Between the lid and base of an outdoor fibre box runs one endless seal, which must keep out 0.1 bar of water for 30 minutes at -20 to +70 °C. It lies in a lid groove 2.8 mm wide and 6.5 mm deep, and a tongue 1.2 mm wide enters the groove by 2.5 mm; the lid may bow away by 1.5 mm between its screws. From the box's centre the groove's centreline follows a 234.8 x 74.8 mm rectangle, stepping inboard at each corner round a 7.8 mm radius centred on x = ±111, y = ±31, with R2.4 where it leaves the straight sides; 20,000 loops are needed a year.

A 1.5 mm bow rules out solid rubber: a 3 mm cord squeezed by a quarter gives only 0.75 mm. Closed-cell foam yields by its cells, so it can be pressed much deeper without pushing the lid up.

The section is 6.4 mm high and 3 mm wide. It fills the groove to 0.1 mm below the brim, and the tongue sinks 2.4 mm into it, or 37%. With the lid fully bowed, 0.9 mm of squeeze is left, from which the foam's permanent set must still be taken; that needs a test. The 0.2 mm of extra width holds the loop in the groove when the lid is turned over.

The loop is moulded in one piece to the groove's path, so there is no joint to leak. The R1.2 corners ease it into the groove, and the mould parts round the sides, which keeps flash off the faces that seal.

The part in FreeCAD (millimetres):

```python
"""Lid gasket."""

import FreeCAD as App
import Part
from FreeCAD import Vector
import math

LENGTH = 240
WIDTH = 80
SCREW_X, SCREW_Y = 111, 31
SEAL_INSET, SEAL_R, SEAL_BEND = 2.6, 7.8, 2.4  # the seal line: inside the rim, round each screw, at its bends
GASKET_W, GASKET_H, GASKET_R = 3, 6.4, 1.2


def rounded_wire(corners, radii):
    """Closed wire through square corners, each rounded to its radius."""
    arcs = []
    for i, (corner, r) in enumerate(zip(corners, radii)):
        back = (corners[i - 1] - corner).normalize()
        ahead = (corners[(i + 1) % len(corners)] - corner).normalize()
        middle = corner + (back + ahead) * (r * (1 - math.sqrt(0.5)))
        arcs.append((corner + back * r, middle, corner + ahead * r))
    edges = []
    for i, (start, middle, end) in enumerate(arcs):
        edges.append(Part.LineSegment(arcs[i - 1][2], start).toShape())
        edges.append(Part.Arc(start, middle, end).toShape())
    return Part.Wire(edges)


rim_x, rim_y = LENGTH / 2 - SEAL_INSET, WIDTH / 2 - SEAL_INSET
notch_x, notch_y = SCREW_X - SEAL_R, SCREW_Y - SEAL_R

outline = [
    Vector(notch_x, rim_y, 0),
    Vector(notch_x, notch_y, 0),
    Vector(rim_x, notch_y, 0),
    Vector(rim_x, -notch_y, 0),
    Vector(notch_x, -notch_y, 0),
    Vector(notch_x, -rim_y, 0),
    Vector(-notch_x, -rim_y, 0),
    Vector(-notch_x, -notch_y, 0),
    Vector(-rim_x, -notch_y, 0),
    Vector(-rim_x, notch_y, 0),
    Vector(-notch_x, notch_y, 0),
    Vector(-notch_x, rim_y, 0),
]
path = rounded_wire(outline, [SEAL_BEND, SEAL_R, SEAL_BEND] * 4)

# the profile stands across the start of the long straight at +Y
start = Vector(-notch_x + SEAL_BEND, rim_y, 0)
profile = rounded_wire(
    [
        start + Vector(0, -GASKET_W / 2, -GASKET_H / 2),
        start + Vector(0, GASKET_W / 2, -GASKET_H / 2),
        start + Vector(0, GASKET_W / 2, GASKET_H / 2),
        start + Vector(0, -GASKET_W / 2, GASKET_H / 2),
    ],
    [GASKET_R] * 4,
)

result = path.makePipeShell([profile], True, False).removeSplitter()
Part.show(result)
```
